This tube is the fixed inner length of a drone's folding arm. Measured from its inboard end, a body clamp with a 32.05 mm bore grips it from 1 to 59 mm, with an M3 locating screw from above at 20 mm. A hinge socket with a 32.1 mm bore is bonded over it from 168 mm to its outer end at 226 mm, with an M2.5 locating screw from each side at 174 mm. A rotor 612 mm from the inboard end lifts up to 150 N, and the arm should stay stiff and light. Loose leads inside need a clear way of 24 mm. It works outdoors in spray; 800 are needed a year.

The worst bending is where the tube leaves the body clamp: 150 N × 553 mm = 83 N m. The bores fix the outside at 32 mm, so the wall and the material are mine to choose. A 1.5 mm wall gives 79 MPa, far below the 600 MPa of roll-wrapped carbon-epoxy with mostly axial plies. It also leaves a 29 mm bore, ample for the leads.

Aluminium of the same size would weigh about 88 g against 52 g, and bend more. Carbon doesn't corrode in spray either.

The tube is sawn to 226 mm from stock ground on the outside, which suits the close clamp bore. The three holes go through one wall each. They are 3.2 mm for the M3 screw and 2.7 mm for the M2.5 ones, so the screws locate the tube without being forced against its plies.

The model, in OpenSCAD:

```openscad
// Inner tube.

$fn = 96;

CLAMP_PEG = 3;  // screws whose tips peg the arm tubes
SOCKET_PEG = 2.5;
PEG_PLAY = 0.2;
ROOT_R = 113;
ROOT_NOTCH = [-18.5, -1.5];
TUBE_D = 32;
TUBE_WALL = 1.5;
TUBE_START = 83;
FOLD_R = 324;
INNER_END = -73;
TUBE_SEAT = 15;
INNER_PEG = INNER_END + 6;
ROOT_PEG = (ROOT_NOTCH[0] + ROOT_NOTCH[1]) / 2;
eps = 0.1;

// A tube along x from 0; holes are [station, turn about x from straight up, diameter], each through one wall.
module tube(d, wall, length, holes = []) {
    difference() {
        rotate([90, 0, 90])
            linear_extrude(length)
                difference() {
                    circle(d = d);
                    circle(d = d - 2 * wall);
                }
        for (hole = holes)
            translate([hole[0], 0, 0])
                rotate([hole[1], 0, 0])
                    cylinder(d = hole[2], h = d / 2 + eps);
    }
}

tube(TUBE_D, TUBE_WALL, FOLD_R - TUBE_SEAT - TUBE_START, [
    [ROOT_R + ROOT_PEG - TUBE_START, 0, CLAMP_PEG + PEG_PLAY],
    for (side = [-1, 1])
        [FOLD_R + INNER_PEG - TUBE_START, -90 * side, SOCKET_PEG + PEG_PLAY]
]);
```
